After the last weld a wire bonder's clamp swings up and tears the wire. A lever on the rocking tool arm carries a small motor's push forward to the clamp.

Datum: the arm's pivot axis, arm level; x forward, z up, y sideways from the machine's middle.

- The lever turns on the arm at x −92, z 13.5. A second fixing point at x 118, z 13.5 may guide it. Both are bosses with M3 threads, faced at y −28.95.
- The motor's rod, 3 mm with a ball end, pushes up at x 0, y −42, z 8. Its thrust may not tilt the arm.
- Lift the clamp's 2 mm tail pin from below at x 147, z 18; it reaches to y −34.4. A hand lever's pin can lift the part itself near x 40.
- Swing: −0.2° to 1°. Side play at the front: 0.1 mm.
- The motor stalls against a stop at every start, with up to 40 N.
- Clean, dry room; 200 a year.

The motor pushes in line with the arm's pivot, where its force has no leverage on the arm. The lever must therefore reach from behind the pivot to the clamp: a slim bar 250 mm long, 5 mm thick and mostly 11 mm high. The tail pin moves 239 / 92 = 2.6 times as far as the rod.

- **Ledge:** 12 × 12 × 3 mm, standing out sideways over the rod. Because of it the lever is milled from flat bar and not cut from sheet.
- **Guide slot:** 4.5 mm wide and 8.9 mm high, round a 4 mm shoulder screw that leaves 0.1 mm of side play. The underside drops by 3 mm here; otherwise the slot would break out.
- **Strength:** a 40 N stall gives 40 × 92 / 239 = 15.4 N at the pin. At the ledge that bends the bar with 15.4 × 147 / (5 × 11² / 6) = 22 MPa, far below what 6061-T6 bears.

It is anodised black. A 4 × 36 mm slot lies behind the guide.

The part in OpenSCAD (millimetres):

```openscad
// Tear lever. Near its nose it slides between a boss of the arm and the guide screw's head, with 0.1 of side play.

$fn = 96;
eps = 0.01;

CLEAR_4 = 4.5;  // ISO 273, medium
SWING_TAIL = [147, 18];
TEAR_PIVOT = [-92, 13.5];
TEAR_GUIDE = [118, 13.5];
TEAR_Y = [-34, -29];
TEAR_Z = [8, 19];
TEAR_LEVER_RANGE = [-0.2, 1];
TEAR_MOTOR_Y = -42;

low = TEAR_Z[0];
high = TEAR_Z[1];
back = TEAR_PIVOT[0];
guide = TEAR_GUIDE[0];
middle = TEAR_GUIDE[1];
end = SWING_TAIL[0] + 5;
nose = SWING_TAIL[1] - 1;

function xy(p) = [p[0], p[1]];
function unit(v) = v / norm(v);

// The arc of radius r that rounds corner p between its neighbours a and b.
function rounded(a, p, b, r) =
    let (
        u = unit(a - p),
        v = unit(b - p),
        opening = acos(u * v),
        centre = p + unit(u + v) * r / sin(opening / 2),
        from = p + u * r / tan(opening / 2) - centre,
        start = atan2(from[1], from[0]),
        turn = sign(v[0] * u[1] - v[1] * u[0]) * (180 - opening),
        steps = max(4, ceil($fn * abs(turn) / 360))
    )
    [for (i = [0:steps]) centre + r * [cos(start + turn * i / steps), sin(start + turn * i / steps)]];

// A polygon; a third number rounds that corner.
module outline(points) {
    n = len(points);
    polygon([
        for (i = [0:n - 1])
            let (p = points[i])
            each len(p) > 2
                ? rounded(xy(points[(i + n - 1) % n]), xy(p), xy(points[(i + 1) % n]), p[2])
                : [p]
    ]);
}

// Two circles of radius r, joined by their tangents.
module slot(a, b, r) {
    hull()
        for (p = [a, b])
            translate(p) circle(r);
}

module profile() {
    difference() {
        outline([
            [back - 6, low, 5],
            [guide - 16, low, 10],
            [guide - 4, low - 3],
            [guide + 4, low - 3],
            [end, nose - 4],
            [end, nose],
            [end - 12, nose, 10],
            [guide + 8, high],
            [back - 6, high, 5]
        ]);
        slot([72, middle], [104, middle], 2);
        slot(
            [guide, middle - (guide - back) * sin(TEAR_LEVER_RANGE[0])],
            [guide, middle - (guide - back) * sin(TEAR_LEVER_RANGE[1])],
            CLEAR_4 / 2
        );
        translate(TEAR_PIVOT) circle(d = 4);
    }
}

union() {
    translate([0, TEAR_Y[1], 0])
        rotate([90, 0, 0])
            linear_extrude(TEAR_Y[1] - TEAR_Y[0])
                profile();
    translate([-12 / 2, TEAR_MOTOR_Y - 4, low])
        cube([12, TEAR_Y[0] - (TEAR_MOTOR_Y - 4) + eps, 3]);
}
```
